The thumb presses on this piece, which closes a pen's button and ties its parts together. Measure forward from the tube's rear edge.

- Button tube: brass, 8.4 mm outside, 7.5 mm bore, notched 2 mm deep at the rear edge for the clip. It stays on for good.
- Pocket clip: steel strip, 4 × 0.8 mm. A 7 mm tongue lies along the tube's inside wall, then turns outward through the notch with a 1.2 mm inside radius. Pulling the clip 3 mm open puts 14 N on its toe, 25 mm ahead.
- Plunger: shoulder at 14.2. Two prongs, 3.5 mm across, reach 5.2 mm rearward from it and end in barbs 4.4 mm across and 1.5 mm long. They snap in once, and the button must turn on them.
- Spring: 7 mm outside, 6 inside, its end at 10.2, 3 N.
- Thumb: about 5 N. Isopropanol wipes.
- 20,000 a year.

Tube and clip both have to be bonded here, so the material is ABS, which takes glue well. It is injection moulded, with a side slide for the hollows.

A head 8.4 mm across and 1 mm thick covers the tube's edge, rounded 0.5 mm for the thumb. Below it, a 7.38 mm body fills the bore with 0.12 mm for glue.

One side of the body is cut to a flat 2.35 mm from the axis, 9.2 mm long. There the strip's outer corners reach √(2² + 3.15²) = 3.73 mm, just inside the bore's 3.75 mm radius, so tube and plug trap the tongue. A 2 mm radius under the head follows the clip's heel.

The body's last 1 mm stays round and seats the spring, and a 5.6 mm boss centres it. A 3.7 mm eye runs through both, with a chamfer to lead the barbs in. Behind it, a 4.7 mm wide room lets them spread and turn. A 2.2 mm channel cores the thick middle.

The part in CadQuery (millimetres):

```python
"""End plug. Z = 0 is the tube's rear edge, and forward is -Z."""

import cadquery as cq

PEN_D = 10
DRAFT = 0.6
MOULDED_GAP = 0.12
CLIP_T = 0.8
CLIP_BEND = 1.2  # the strip takes no sharper heel
CLIP_HEEL = CLIP_BEND + CLIP_T
TONGUE_L, TONGUE_Y = 7, 2.35
SHELL_D, HEAD_L, HEAD_R = 8.4, 1, 0.5
SHELL_BORE = 7.5
PLUG_L, BED_L = 10.2, TONGUE_L + CLIP_HEEL + 0.2
BOSS_D, BOSS_L = 5.6, 4  # centres the button spring
BARB_ROOM_W, BARB_ROOM_L, CORED_W, CORED_L = 4.7, 2.5, 2.2, 8.5
EYE_D = 3.7
EYE_CHAMFER = 0.2
PRONG_L = PLUG_L + BOSS_L - BED_L + 0.2


def channel(width, start, length):
    """A round-bottomed hollow on the axis, open toward +Y."""
    return (
        cq.Workplane("XY", origin=(0, 0, start))
        .center(0, PEN_D / 2)
        .slot2D(PEN_D + width, width, 90)
        .extrude(length)
    )


plug = (
    cq.Workplane("XY")
    .circle(SHELL_D / 2)
    .extrude(HEAD_L)
    .faces(">Z")
    .edges()
    .fillet(HEAD_R)
    .faces("<Z")
    .workplane(origin=(0, 0, 0))
    .circle((SHELL_BORE - MOULDED_GAP) / 2)
    .extrude(PLUG_L, taper=DRAFT)
    .faces("<Z")
    .workplane(origin=(0, 0, 0))
    .circle(BOSS_D / 2)
    .extrude(BOSS_L, taper=DRAFT)
)

# bed for the clip's tongue and heel
bed = (
    cq.Workplane("YZ")
    .moveTo(TONGUE_Y, -BED_L)
    .lineTo(TONGUE_Y, -CLIP_HEEL)
    .tangentArcPoint((TONGUE_Y + CLIP_HEEL, 0), relative=False)
    .lineTo(SHELL_D, 0)
    .lineTo(SHELL_D, -BED_L)
    .close()
    .extrude(SHELL_D, both=True)
)

plug = (
    plug.cut(bed)
    .cut(channel(BARB_ROOM_W, -BED_L, BARB_ROOM_L))
    .cut(channel(CORED_W, -BED_L, CORED_L))
    .faces("<Z")
    .workplane(origin=(0, 0, 0))
    .cskHole(EYE_D, EYE_D + 2 * EYE_CHAMFER, 90, depth=PRONG_L)
)

result = plug
```
